A cow-stall gate turns on two horizontal pins, one in each rear post. Design the seat that holds a pin in its post.

- Post: vertical mild steel tube, 48.3 × 3.2 mm, hot-dip galvanised once complete.
- Pin: 19.85 mm, crossing the post's axis at right angles and ending 27 mm beyond it.
- An M8 bolt, square to both pin and post, passes through them where their axes meet.
- On the gate's side, loose rings of 28 mm outside and 20 mm bore bear on the seat, 27 mm from the post's axis.

The pin brings up to 3,900 N across its length, 57 mm from the post's axis, and 1,500 N along it. Cows also bend the post sideways, in the plane of the pin, and it mustn't be weaker here than elsewhere. Wet barn air. We need 800 a year.

A bare hole would ruin the post, so the seat is a sleeve welded right through it. It is turned from S235, which welds to the post and takes the same zinc.

The outside is 28 mm, to match the rings. Its hole removes about 85,000 of the tube's 116,000 mm⁴ against sideways bending. The sleeve's two walls, 3.85 mm thick and 54 mm long, give back 2 × 3.85 × 54³ / 12 = 101,000 mm⁴.

At 54 mm long it stands 2.85 mm proud of the post on each side. That leaves room for the weld and gives the rings a flat face. The bore is 20.3 mm, so 0.45 mm remains for zinc and fitting. A 9 mm cross hole at mid-length passes the M8 bolt, and 0.8 mm chamfers lead the pin in.

The model, in build123d:

```python
"""Pivot sleeve. Origin amid its end on the gate's side, Z along the pin; the post's axis crosses at z = 27, along Y."""

from build123d import *

ON_BASE = (Align.CENTER, Align.CENTER, Align.MIN)
CLEAR = {4: 4.5, 5: 5.5, 6: 6.6, 8: 9, 12: 14}  # clearance holes by thread
EDGE_BREAK = 0.8  # on turned pieces
PIN_HOLE = 20.3
PIVOT_SLEEVE_D = 28
PIVOT_SLEEVE_L = 54


def drill(point, way, d, depth):
    """A hole from point along way."""
    add(Solid.make_cylinder(d / 2, depth, Plane(origin=point, z_dir=way)), mode=Mode.SUBTRACT)


def drill_through(point, way, d, reach):
    """A hole through all that lies within reach on both sides of point."""
    drill(Vector(point) - Vector(way).normalized() * reach, way, d, 2 * reach)


with BuildPart() as sleeve:
    Cylinder(PIVOT_SLEEVE_D / 2, PIVOT_SLEEVE_L, align=ON_BASE)
    Hole(PIN_HOLE / 2)
    chamfer(sleeve.edges().filter_by(GeomType.CIRCLE), EDGE_BREAK)
    drill_through((0, 0, PIVOT_SLEEVE_L / 2), (1, 0, 0), CLEAR[8], PIVOT_SLEEVE_D)

result = sleeve.part
```
